The magnetic core of an eight-pole rotor is built from sheets. One sheet design must serve the whole core.

1. Shaft: 55 mm, made 0.06 mm larger where the core is shrunk on, with a key 16 mm wide and 10 mm high, sunk 6 mm into it.
2. The core is 100 mm long and carries two rows of eight flat-bottomed magnets, each 30 mm wide and 6 mm thick at the middle, its top rounded to a radius of 36 mm. A 0.4 mm band goes over them.
3. The stator has 12 teeth and a bore of 110 mm; 0.8 mm must stay free over the band.
4. To smooth the torque, the two rows stand 7.5 degrees apart on the one straight key.
5. Magnets must find their places without a jig.
6. Peak torque is 70 N m, top speed 2,000 rpm.
7. The maker builds 1,500 rotors a year.

A core takes 200 sheets of 0.5 mm, which makes 300,000 a year, so a progressive die is the obvious tool. The sheet is M400-50A electrical steel, 0.5 mm thick, with an insulating coat against eddy currents.

Working inward from the 55 mm bore radius, 0.8 mm of gap, 0.4 mm of band and 6 mm of magnet leave flats at 47.8 mm. Between the flats the sheet stands 0.6 mm higher, which makes seats 30.2 mm wide that place the magnets.

The offset of the rows comes from the keyway. It lies 3.75 degrees off the middle of a pole. Half of the sheets go on turned over, which puts the offset on the other side, so the rows end up 7.5 degrees apart. No second die is needed.

Eight 9 mm holes take about 0.4 kg out of the core. They lie under the magnets' middles, where the flux divides to both sides, so they obstruct it little.

The part in CadQuery (millimetres):

```python
"""Rotor lamination. Its keyway lies half the skew off a pole; the rear pack is turned over, which sets the two rows apart."""

from math import cos, lcm, radians, sin, tan
import cadquery as cq

SHEET = 0.5
TEETH = 12
POLES, ROTOR_FLAT, ROTOR_BORE = 8, 47.8, 55
MAGNET_W = 30
SKEW = 360 / lcm(POLES, TEETH) / 2
MAGNET_SEAT_W, MAGNET_RIB = MAGNET_W + 0.2, 0.6
ROTOR_HOLE_D, ROTOR_HOLE_PCD = 9, 77
CORE_KEY = (16, 10, 90, 6)  # DIN 6885 A: width, height, length, depth in the shaft


def rotor_corners():
    """The rotor's outline: a seat for each magnet, with a rib between each two."""
    seat, top = MAGNET_SEAT_W / 2, ROTOR_FLAT + MAGNET_RIB
    pole = [(top, -seat), (ROTOR_FLAT, -seat), (ROTOR_FLAT, seat), (top, seat), (top, top * tan(radians(180 / POLES)))]
    turns = [radians(k * 360 / POLES) for k in range(POLES)]
    return [(x * cos(a) - y * sin(a), x * sin(a) + y * cos(a)) for a in turns for x, y in pole]


def core_keyway():
    """The width of the keyway in the rotor's sheets, and how far it reaches from the axis."""
    width, height, _, depth = CORE_KEY
    return width + 0.04, ROTOR_BORE / 2 - depth + height + 0.3


width, reach = core_keyway()
keyway = (
    cq.Workplane("XY")
    .box(reach, width, SHEET, centered=(False, True, False))
    .rotate((0, 0, 0), (0, 0, 1), SKEW / 2)
)
lamination = (
    cq.Workplane("XY")
    .polyline(rotor_corners())
    .close()
    .extrude(SHEET)
    .faces(">Z")
    .workplane(origin=(0, 0, 0))
    .hole(ROTOR_BORE)
    .polarArray(ROTOR_HOLE_PCD / 2, 0, 360, POLES)
    .hole(ROTOR_HOLE_D)
    .cut(keyway)
)

result = lamination
```
